Control signals reach a converter through a ten-way ribbon plug to IEC 60603-13, which needs two rows of five contacts, 0.64 square, at 2.54 pitch both ways. From the board's top face, the header's floor is 2.4 thick, with slots 0.62 square, and its rim is 9 up; the board is 1.6 thick with 1.1 holes and is soldered from below. Two such sets go into each converter, so 2,000 sets are needed a year, for signals of up to 24 V.

The plug's standard fixes the section and the grid, which leaves length, tip and finish. The pins are straight pieces of square brass wire, C260, cropped and pointed in a press.

Each is 11.4 long. It rises 8.4 above the board, which gives 6 mm of contact above the floor and keeps the tip 0.6 below the rim, so a plug is guided by the walls before it meets metal. The top edges have 0.16 chamfers to enter the plug's springs.

The pin is 0.02 larger than its slot and holds itself in the floor until it is soldered. Its diagonal of 0.91 passes the 1.1 hole, and the tail ends 1.4 below the board. Gold plating keeps the contact resistance low and steady for small signals, where a film of oxide would matter.

The part in build123d (millimetres):

```python
"""Box header pins."""

from build123d import *

ON = (Align.CENTER, Align.CENTER, Align.MIN)
TAIL = 3  # leads end this far below the board's top
INCH_PITCH = 2.54
BOX_PIN = 0.64
BOX_PIN_TOP = 8.4


def row(count, pitch):
    return [(k - (count - 1) / 2) * pitch for k in range(count)]


BOX_PINS = [(x, y) for x in row(2, INCH_PITCH) for y in row(5, INCH_PITCH)]
pattern = BOX_PINS
side = BOX_PIN
top = BOX_PIN_TOP

with BuildPart() as pins:
    with Locations(*[(x, y, -TAIL) for x, y in pattern]):
        Box(side, side, TAIL + top, align=ON)
    chamfer(pins.edges().group_by(Axis.Z)[-1], side / 4)

result = pins.part
```
